- Closes the rear of a telescope's focus tube and guides the pull-out eyepiece tube there.
- Datum: the focus tube's rear face, 23.95 mm across. Inside it is a 22 × 0.5 thread, 7 deep.
- The eyepiece tube, 18 mm across, slides and turns through the bush by hand.
- A soft felt strip, 1 thick and 4 wide, grips that tube. It needs a seat that squeezes it to 0.85.
- When the eyepiece is pushed in, the 21 mm neck of its eye cap stops against the bush's rear face, 4 behind the datum.
- It is screwed in by hand with thread lock, after the tubes are together.
- In view; dry rooms.
- Quantity: 600 a year.

Screwing it in by hand calls for something to hold, so the part outside the tube is a knurled flange, 28.5 mm across and 4 mm wide. Its flat rear face also takes the eye cap's neck. The piece is turned from free-cutting brass, with bore and thread kept true to each other, because the bore steers the eyepiece tube.

The bore is 18.1 mm. Inside it a groove 19.7 mm across and 4 mm wide holds the felt at 0.85 mm thick, with a lip at each end so that the sliding tube can't drag it out.

The threaded part enters the focus tube by 6 mm. A 1.5 mm relief next to the flange lets the thread run out and the flange seat flat. The wall between relief and felt groove is 0.8 mm, enough for a hand-tight joint.

The part in CadQuery (millimetres):

```python
"""Bush. z runs forward from its own rear face; the focus tube's rear face, the datum, is at z = 4."""

import math

import cadquery as cq

EDGE = 0.3
RELIEF = 1.5
KNURL_DEPTH = 0.25
SOCKET = 6
BUSH_D, BUSH_W, BUSH_TEETH = 28.5, 4, 80
BUSH_LEN, BUSH_THREAD_D = BUSH_W + SOCKET, 22
FELT_T = 1
FELT_SQUEEZE = 0.15
FELT_W = 4
FELT_Z = 2
DRAW_D = 18
DRAW_PLAY = 0.1
FELT_ROOM = 2 * (FELT_T - FELT_SQUEEZE)
FELT_SEAT_D = DRAW_D + FELT_ROOM


def section(*corners):
    """Half section of a round piece. Corners are (diameter, z)."""
    return cq.Workplane("XZ").polyline([(d / 2, z) for d, z in corners]).close()


def knurl(d, z, width, teeth):
    """The grooves of a straight knurl."""
    points = []
    for k in range(2 * teeth):
        r = d / 2 + (0.1 if k % 2 else -KNURL_DEPTH)
        a = math.pi * k / teeth
        points.append((r * math.cos(a), r * math.sin(a)))
    return cq.Workplane("XY", origin=(0, 0, z)).circle(d).polyline(points).close().extrude(width)


bore, neck = DRAW_D + DRAW_PLAY, BUSH_THREAD_D - 0.7
bush = section(
    (bore, 0), (BUSH_D - 5, 0), (BUSH_D, 1),
    (BUSH_D, BUSH_W - EDGE), (BUSH_D - 2 * EDGE, BUSH_W),
    (neck, BUSH_W), (neck, BUSH_W + RELIEF), (BUSH_THREAD_D, BUSH_W + RELIEF),
    (BUSH_THREAD_D, BUSH_LEN - 0.4), (BUSH_THREAD_D - 2 * 0.4, BUSH_LEN),
    (bore, BUSH_LEN), (bore, FELT_Z + FELT_W),
    (FELT_SEAT_D, FELT_Z + FELT_W), (FELT_SEAT_D, FELT_Z), (bore, FELT_Z),
).revolve(360, (0, 0), (0, 1))

result = bush.cut(knurl(BUSH_D, 0, BUSH_W, BUSH_TEETH))
```
